- Locates a pod's door on the door of a load port, and brings vacuum to the suction cup round it.
- Datum: floor of a recess 30 across and 3 deep in the port door's face. Behind it the door is 7 thick, with a 6 mm hole, then free space.
- SEMI E62: 9 across, 11 beyond the door's face, entering a 9.05 hole.
- The cup's base fills the first 1.5 over the recess floor; the air must leave between there and the face.
- A soft air tube, 4 outside, is pushed on from behind.
- Load: a 1 kg door, at worst on one pin's tip.
- Repeated docking, no lubricant, close to wafers. 160 a year.

One turned part can be locator and air fitting at once, which saves a joint that could leak. I choose 303 stainless steel: it turns well, and passivated it has no coating for the pod to wear off.

The nose is 9 across and 14 long, 3 in the recess and 11 beyond the face. Its end is rounded by 3.5, to find a hole with only 0.05 of play.

The shank is 6.03, a press fit in the 6 mm hole, and 7 long like the wall. With 10 N at the tip it sees 10 x 14/21 = 7 MPa. Behind the wall a barb 3 across and 5 long takes the tube.

A 1.5 bore runs 15 in from the barb. A 1.2 cross hole meets it 2.3 above the recess floor, so it opens clear of the cup's base and under the face.

Barb and shank are turned first. The nose follows with the shank in a collet, so that both run true.

The part in build123d (millimetres):

```python
"""Door pin. From the floor of the cup's recess, outward. The vacuum reaches the cup through its barb and a cross hole."""

from build123d import *

X, Y, Z = Vector(1, 0, 0), Vector(0, 1, 0), Vector(0, 0, 1)
CUT = Mode.SUBTRACT


def facing(at, way, x_way=None):
    """The place at a point whose z runs along way."""
    return Location(Plane(Vector(at), x_way or (Y if abs(way.X) > 0.7 else X), way))


PIN_SHANK_D = 6
PRESS = 0.03
DOOR_PIN_D = 9
DOOR_PIN_PROUD = 11
CUP_SUNK = 3
DOOR_FACE_T = 10
BARB_D, BARB_LENGTH, VACUUM_BORE, VACUUM_DEPTH, VACUUM_PORT_D, VACUUM_PORT_AT = 3, 5, 1.5, 15, 1.2, (DOOR_PIN_D / 2, 0, 2.3)


def outline(plane, corners):
    """A sketch through corners (u, v) or (u, v, radius)."""
    with BuildSketch(plane) as sketch:
        Polygon(*[c[:2] for c in corners], align=None)
        for u, v, radius in (c for c in corners if len(c) > 2):
            fillet(sketch.vertices().sort_by_distance((u, v, 0))[0], radius)
    return sketch.sketch


def rods(d, starts, way, length, mode=Mode.ADD):
    with Locations(*[Plane(Vector(p), z_dir=way) for p in starts]):
        Cylinder(d / 2, length, align=(Align.CENTER, Align.CENTER, Align.MIN), mode=mode)


def holes(d, starts, way, depth):
    rods(d, starts, way, depth, CUT)


def hole(d, start, way, depth):
    holes(d, [start], way, depth)


def turned(profile, place=Location(), mode=Mode.ADD):
    """A profile of (radius, z) corners revolved about the z of place."""
    revolve(place * outline(Plane.XZ, profile), Axis.Z.located(place), mode=mode)


def drill(d, start, way, depth):
    """A hole that ends in the drill's point."""
    turned([(0, 0), (d / 2, 0), (d / 2, depth), (0, depth + 0.3 * d)], facing(start, way), CUT)


r, shank, barb, back, tip = DOOR_PIN_D / 2, (PIN_SHANK_D + PRESS) / 2, BARB_D / 2, CUP_SUNK - DOOR_FACE_T, CUP_SUNK + DOOR_PIN_PROUD
end = back - BARB_LENGTH
with BuildPart() as p:
    turned([(0, end), (barb - 0.4, end), (barb, end + 2), (barb, back), (shank - 0.4, back), (shank, back + 1), (shank, 0), (r, 0), (r, tip, 3.5), (0, tip)])
    drill(VACUUM_BORE, (0, 0, end), Z, VACUUM_DEPTH)
    hole(VACUUM_PORT_D, VACUUM_PORT_AT, -X, 2 * r)

result = p.part
```
